The glass of a garden spotlight is pressed against its front rim from behind, and the piece that does this has to be removable, so that a broken glass can be replaced. Measured back from the glass's rear face, a silicone gasket, 45.4 mm inside and 52.8 mm outside, must be squeezed from 1.5 to 1.2 mm, for which I allow 300 N; the surrounding barrel has an M54 x 1 thread that ends at 5.2 mm, and the lamp's face is at 9.8 mm. The window is 45 mm and should not be shaded, the barrel is open at the back for a key, and 8,000 a year are needed.

A threaded ring presses evenly all round and comes out again. I turn it from 316 tube, the bore being most of the part.

It is 4 mm thick, so with the gasket squeezed to 1.2 mm it fills the barrel's thread to its end at 5.2 mm and stays 4.6 mm from the lamp. After 0.6 mm chamfers at both ends, 2.8 mm of full thread remains, which is ample for 300 N on a 54 mm circle. The front chamfer also leaves a face out to 52.8 mm, the gasket's own diameter. The bore is 46 mm, just wider than the window.

Two notches in the back face, 3 mm wide and 1.5 mm deep, lie opposite each other for a flat key.

The model, in FreeCAD:

```python
"""Glass ring. Origin in its back face, 5.2 mm behind the glass's rear face; +z points to the glass."""

import FreeCAD as App
import Part
from FreeCAD import Vector

THREAD_CHAMFER = 0.6
RING_D = 54
RING_BORE = 46
RING_T = 4
NOTCH_W, NOTCH_DEPTH = 3, 1.5  # for the ring's key

ring = Part.makeCylinder(RING_D / 2, RING_T)
rims = [e for e in ring.Edges if isinstance(e.Curve, Part.Circle)]
ring = ring.makeChamfer(THREAD_CHAMFER, rims)
ring = ring.cut(Part.makeCylinder(RING_BORE / 2, RING_T + 2, Vector(0, 0, -1)))

notch = Part.makeBox(
    RING_D + 1, NOTCH_W, NOTCH_DEPTH, Vector(-(RING_D + 1) / 2, -NOTCH_W / 2, 0)
)

result = ring.cut(notch)
Part.show(result)
```
